In a toy's gearbox this wheel gives a 3.6:1 reduction and slips when the drive is blocked. It is loose on a 3 mm steel shaft. Its underside, the datum, rests on an acetal collar 9 mm across with six teeth, 0.7 mm high, 3.2 to 4.2 mm from the axis, with 0.2 mm tips and 40° flanks. A spring, 4.6 mm outside and 5.5 mm long when fitted, pushes down on it from a flange at 7.3 mm, with 7.3 N when the wheel has ridden up. The driver is an acetal pinion with 10 teeth, module 0.5, 20°, shifted by +0.25, 11.5 mm away. At 3.3 mm above the datum a larger wheel on the pinion's axis begins, which reaches over this one. The housing's wall stands 10.3 mm from the shaft's axis. Slip torque is up to 46 mN m, and the shaft turns at about 180 rpm, in grease. Yearly need: 100,000.

The reduction gives 36 teeth of module 0.5. I shift them by -0.25 to balance the pinion, which keeps the standard 11.5 mm between the axes. The wheel must climb 0.7 mm to slip, and the larger wheel above starts at 3.3 mm. At 2.3 mm thick it rises to 3.0 mm and still clears it.

Nylon suits both mates, since it slides on acetal at the teeth and in the clutch. At slip a tooth carries 46 mN m / 9 mm, about 5 N.

Six pockets in the underside match the collar's teeth with 0.03 mm of play over the tips, 0.04 mm at each flank and 0.15 mm at each end. On top a seat 4.8 mm across and 0.5 mm deep centres the spring and sets its fitted length. The bore is 3.2 mm, free to turn and slide on the shaft. Between hub and rim the web is thinned to 1.5 mm, so that the thickness stays even and the teeth mould round. A pin gate feeds the top of the hub, away from teeth and pockets.

CAD program (FreeCAD, mm):

```python
"""Clutch wheel."""

import math
import FreeCAD as App
import Part
from FreeCAD import Vector


class Gear:
    def __init__(self, module, teeth, shift):
        self.module = module
        self.teeth = teeth
        self.shift = shift


PLAY = 0.1  # a side, wherever mouldings slide or turn
CHAMFER = 0.3  # lead-in of a bore
LARGE = Gear(0.5, 36, -0.25)
BACKLASH = 0.12  # of a module, off each spur tooth
LARGE_W = 2.3
CLUTCH_D = 9
CLUTCH_TEETH = 6
CLUTCH_RING, CLUTCH_TIP, CLUTCH_LIFT, CLUTCH_RAMP = (3.2, 4.2), 0.2, 0.7, 40  # a tooth's radii, land and height, and the slope of its flanks
CLUTCH_SPRING = dict(wire=0.5, outer=4.6, active_coils=4, free_length=8.5, fitted_length=5.5)
UPRIGHT_D = 3


def tan(degrees):
    return math.tan(math.radians(degrees))


def polar(radius, degrees, z=0):
    return Vector(radius * math.cos(math.radians(degrees)), radius * math.sin(math.radians(degrees)), z)


def prism(points, x0, x1):
    """An outline (y, z) run along x."""
    corners = [Vector(x0, y, z) for y, z in points]
    return Part.Face(Part.makePolygon(corners + corners[:1])).extrude(Vector(x1 - x0, 0, 0))


PRESSURE = math.radians(20)


def pitch_r(gear):
    return gear.module * gear.teeth / 2


def tip_r(gear):
    return pitch_r(gear) + gear.module * (gear.shift + (0.9 if gear.teeth < 17 else 1))


def root_r(gear):
    return pitch_r(gear) + gear.module * (gear.shift - 1.25)


def flank(gear, radius):
    """Half a tooth's angle at a radius, in radians."""
    angle, involute = math.acos(min(pitch_r(gear) * math.cos(PRESSURE) / radius, 1)), lambda a: math.tan(a) - a
    return (math.pi / 2 + 2 * gear.shift * math.tan(PRESSURE) - BACKLASH) / gear.teeth + involute(PRESSURE) - involute(angle)


def spur(gear, z, width):
    """Involute teeth, the first on +x."""
    foot = max(pitch_r(gear) * math.cos(PRESSURE), root_r(gear))
    radii = (foot, 0.6 * foot + 0.4 * tip_r(gear), tip_r(gear))

    def on(r, way, tooth):
        return polar(r, 360 * tooth / gear.teeth + way * math.degrees(flank(gear, r)), z)

    edges = []
    for k in range(gear.teeth):
        rising = [on(r, -1, k) for r in radii]
        falling = [on(r, 1, k) for r in reversed(radii)]
        gap = [falling[-1]]
        if foot > root_r(gear):
            gap += [on(root_r(gear), 1, k), on(root_r(gear), -1, k + 1)]
        gap.append(on(foot, -1, k + 1))
        edges.append(Part.Arc(*rising).toShape())
        edges.append(Part.LineSegment(rising[-1], falling[0]).toShape())
        edges.append(Part.Arc(*falling).toShape())
        edges += [Part.LineSegment(a, b).toShape() for a, b in zip(gap, gap[1:])]
    return Part.Face(Part.Wire(edges)).extrude(Vector(0, 0, width))


def bore(d, z0, z1):
    lower = Part.makeCone(d / 2 + 0.2, d / 2, CHAMFER, Vector(0, 0, z0))
    middle = Part.makeCylinder(d / 2, z1 - z0 - 2 * CHAMFER, Vector(0, 0, z0 + CHAMFER))
    upper = Part.makeCone(d / 2, d / 2 + 0.2, CHAMFER, Vector(0, 0, z1 - CHAMFER))
    return lower.multiFuse([middle, upper])


def clutch_teeth(z, play=0):
    """Teeth that the wheel rides over under the spring's 7.3 N; with play, their pockets."""
    tip, (inner, outer) = CLUTCH_TIP / 2 + play, CLUTCH_RING
    foot = tip + (CLUTCH_LIFT + play) / tan(CLUTCH_RAMP)
    tooth = prism([(-foot, z), (foot, z), (tip, z + CLUTCH_LIFT + play), (-tip, z + CLUTCH_LIFT + play)], inner - 5 * play, outer + 5 * play)
    return [tooth.rotated(Vector(0, 0, 0), Vector(0, 0, 1), 360 * k / CLUTCH_TEETH) for k in range(CLUTCH_TEETH)]


SPRING_SEAT = 0.5

wheel = spur(LARGE, 0, LARGE_W)

groove_floor = Vector(0, 0, LARGE_W - 0.8)
groove = Part.makeCone(root_r(LARGE) - 1.5, root_r(LARGE) - 1.3, 0.8, groove_floor)
groove = groove.cut(Part.makeCone(CLUTCH_D / 2 + 0.2, CLUTCH_D / 2, 0.8, groove_floor))
wheel = wheel.cut(groove)

wheel = wheel.cut(Part.makeCylinder(CLUTCH_SPRING["outer"] / 2 + PLAY, SPRING_SEAT, Vector(0, 0, LARGE_W - SPRING_SEAT)))
for pocket in clutch_teeth(0, 0.03):
    wheel = wheel.cut(pocket)
wheel = wheel.cut(bore(UPRIGHT_D + 2 * PLAY, 0, LARGE_W - SPRING_SEAT))

result = wheel.removeSplitter()
Part.show(result)
```
